- Armour over the front and both sides of a toy robot's knee. It hides the joint and two pin ends, and goes on last, from the front.
- Datum: the leg's middle plane; y rearward from the leg's axis, z from the floor.
- Boot: its sides are 20 mm from the middle. On each stands a round stud, 10 mm across, at y 2, z 107, reaching 21.5 mm from the middle, with a ramp at its front.
- The boot's front has a slot 2.4 mm wide, from z 95.75 to 104.25.
- Pin ends to cover: y -9, z 104, both sides.
- The thigh swings 12° forward; its front then reaches y -24 at z 116.
- It must stay on in rough play and not turn on the studs.
- 200,000 a year, two on each robot.

With studs already on the boot, the guard can snap on and save screws and glue. It is a U-shaped shell in red ABS, injection moulded, with a slide for its inside.

Its sides stand about 20.3 mm from the middle, so each must spread 1.2 mm to pass a stud. Over a flexing length of about 22 mm at 2.45 mm thickness, that strains the ABS by 1.5 x 2.45 x 1.2 / 22² = 0.9 %, which it stands. The rear edges flare to guide it on. The 10.2 mm holes then drop over the studs.

Two studs on one axis would let the guard tip, so a 2 mm rib inside the front enters the boot's slot. The front is 2 mm thick and leans back toward its top, where its inner face is still near y -26 and clears the swinging thigh. Raised bands and ribs are for looks.

The model, in CadQuery:

```python
"""Knee guard. It snaps over the two studs on the boot."""

import math
import cadquery as cq

CORE_DRAFT = 0.7
GAP = 0.1
FAR = 45
STUD = (2, 107)
STUD_D = 10
STUD_X = 21.5
GUARD_KEY = (-1, 1, 96, 104)  # keeps the knee guard from turning on its studs
GUARD_PLAN = [(0, -30.6), (8.5, -30.5), (19, -20.5), (22.6, -13), (22.7, -6), (23, 16)]
GUARD_BOW = ((85, 4.5), (96, 0.3), (108, 0), (119, 3))  # (z, how far its front leans back)
GUARD_ROOM = [(0, -28.6), (7.7, -28.5), (17.3, -19.4), (20.2, -12.6), (20.25, -6), (20.35, 9), (22, 17)]  # its rear flares, as the snap's lead-in
GUARD_SIDE = [(0, 112), (-9, 109), (-13, 106), (-16, 105), (-18.5, 105.8), (-20.5, 108.5),
              (-23, 113.5), (-25.5, 115.5), (-28, 116.2), (-33, 116.2),
              (-33, 92), (-24, 88), (-17, 87), (-11, 92), (0, 96)]
GUARD_RING_R = 11.5
GUARD_RIBS = [[(-7.6 + k, z), (-19, z - 5), (-19, z - 6.8), (-7.6 + k, z - 1.8)] for k, z in ((-0.6, 106), (0, 102.5), (2, 99))]
GUARD_LUG = [(-20.4, 95), (-25, 92.5), (-25, 90), (-20.4, 88.6)]
GUARD_BANDS, GUARD_BAND_X = [(94, 101), (102.2, 108.5), (109.7, 114.6)], 9


def both(points):
    """A symmetric outline from its half."""
    return [*points, *((-u, v) for u, v in reversed(points) if u)]


def widened(points, grow):
    """A polygon that runs anticlockwise, with its sides moved out by grow."""
    points = [cq.Vector(u, v, 0) for u, v in points]
    ways = [(b - a).normalized().cross(cq.Vector(0, 0, 1)) for a, b in zip(points, points[1:] + points[:1])]
    return [p + (a + b) * (grow / (1 + a.dot(b))) for p, a, b in zip(points, ways[-1:] + ways, ways)]


def guard_body(plan, grow=0.0):
    """The plan with its corners rounded, lofted along the bow of the front."""
    half = widened(both(plan), grow)[1:len(plan)]
    wires = []
    for z, back in GUARD_BOW:
        corners = [cq.Vector(way * p.x, p.y + back * (p.y < -15), z) for way in (-1, 1) for p in half[::way]]
        poles = [corners[0], *[a + (b - a) * f for a, b in zip(corners, corners[1:]) for f in (0.3, 0.7)][1:-1], corners[-1]]
        # the curve touches the middle of each inner side of its control polygon
        sides = [b - a for a, b in zip(poles, poles[1:])]
        points = [poles[0], *[(a + b) * 0.5 for a, b in zip(poles[1:-2], poles[2:-1])], poles[-1]]
        tangents = [sides[0] * 2, *sides[1:-1], sides[-1] * 2]
        curve = cq.Edge.makeSpline(points, tangents=tangents, parameters=[float(i) for i in range(len(points))], scale=False)
        wires.append(cq.Wire.assembleEdges([curve, cq.Edge.makeLine(poles[-1], poles[0])]))
    return cq.Workplane(obj=cq.Solid.makeLoft(wires))


def turned(profile):
    """A profile of (radius, place) revolved about the stud's axis."""
    return (
        cq.Workplane("XY", origin=(0, *STUD))
        .polyline([(place, radius) for radius, place in profile])
        .close()
        .revolve(360, (0, 0, 0), (1, 0, 0))
    )


r = STUD_D / 2 + GAP

ribs = cq.Workplane("YZ", origin=(-2, 0, 0))
for shape in (*GUARD_RIBS, GUARD_LUG):
    ribs = ribs.polyline(shape).close()
ribs = ribs.extrude(FAR + 2, taper=CORE_DRAFT)

bands = cq.Workplane("YZ", origin=(-1, 0, 0))
for z0, z1 in GUARD_BANDS:
    bands = bands.moveTo(-(FAR + 20) / 2, (z0 + z1) / 2).rect(FAR - 20, z1 - z0)
bands = bands.extrude(GUARD_BAND_X + 1, taper=CORE_DRAFT)

side = (
    cq.Sketch()
    .polygon([*GUARD_SIDE, GUARD_SIDE[0]])
    .push([STUD])
    .circle(GUARD_RING_R)
    .clean()
)

guard = (
    guard_body(GUARD_PLAN)
    .union(guard_body(GUARD_PLAN, 1.0).intersect(ribs))
    .union(guard_body(GUARD_PLAN, 0.7).intersect(bands))
    .intersect(cq.Workplane("YZ").placeSketch(side).extrude(FAR, taper=CORE_DRAFT))
    .union(turned([(0, 22), (GUARD_RING_R - 1, 22), (GUARD_RING_R - 1.3, 23.5), (GUARD_RING_R - 2, 24), (0, 24)]))
    .cut(guard_body(GUARD_ROOM))
    .cut(turned([(0, 18), (r, 18), (r, STUD_X + 0.2), (r + 2.2, 24.1), (0, 24.1)]))
    .mirror("YZ", union=True)
)

# the key thickens toward its root
u0, u1, v0, v1 = GUARD_KEY
key_top, key_root = -17.6, -29.3
more = (key_top - key_root) * math.tan(math.radians(CORE_DRAFT))
key = (
    cq.Workplane("ZX", origin=((u0 + u1) / 2, key_root, (v0 + v1) / 2))
    .rect(v1 - v0 + 2 * more, u1 - u0 + 2 * more)
    .extrude(key_top - key_root, taper=CORE_DRAFT)
)

result = guard.union(key)
```
